Warm air leaving a kiosk must not be drawn straight back in through the same grille. Design the piece that closes the space between grille and fan.

Datum: the grille's centre on the door's inner face, x across, y up.

- The grille has 49 upright slots, 3 mm wide at a pitch of 6.5 mm and 56 to 98 mm long; the field is 315 × 98 mm. Slots within 40 mm of the middle are over 62 mm long.
- A carrier plate lies 6.5 mm behind the door. On it at (0, 0) is a fan with a 57 mm bore and a 29 mm hub, blowing out; its screw heads reach x, y = ±28.8.
- At (±100, 0) are loudspeakers with frames 52 mm square. Their sound must get out.
- The piece stays on the door, which is taken off by hand, and must not scrape or hold the door open.
- Indoor air, slightly warmed. 1,000 a year.

Soft foam with an adhesive back, die-cut, seals against a slotted sheet without screws and does no harm if the door is hung askew. At 6 mm it leaves 0.5 mm to the carrier plate, so it nearly closes the gap but, at the drawn sizes, doesn't press on the door. Foam and folded sheet can scatter by as much as that, so try the door on the first kiosks: if it must be pushed to lock, take 5 mm foam.

Its outline, 320 × 110 mm, covers the whole slot field with 2.5 mm to spare at the ends and 6 mm above and below. Only the slots at the windows stay open.

The fan's window is 90 × 62 mm. The height clears the screw heads by 2 mm. The width takes in 13 slots: 13 × 62 × 3 = 2,400 mm², more than the fan's own ring of 1,890 mm². A window just 60 mm wide would open 9 slots, 1,670 mm², and throttle it. Each loudspeaker gets a 56 mm square window, 2 mm clear of its frame. The 27 mm of foam between the windows separates fan and sound.

CAD program (build123d, mm):

```python
"""Grille baffle."""

from build123d import *

BAFFLE, BAFFLE_T, FAN_WINDOW, SPEAKER_WINDOW = (320, 110), 6, (90, 62), (56, 56)  # foam behind the grille, which fills the gap to the carrier plate within 0.5
SPEAKER_X = 100


def pair(x, y=0):
    return [(-x, y), (x, y)]


with BuildPart() as baffle:
    with BuildSketch():
        RectangleRounded(*BAFFLE, 4)
        RectangleRounded(*FAN_WINDOW, 4, mode=Mode.SUBTRACT)
        with Locations(pair(SPEAKER_X)):
            RectangleRounded(*SPEAKER_WINDOW, 4, mode=Mode.SUBTRACT)
    extrude(amount=BAFFLE_T)

result = baffle.part
```
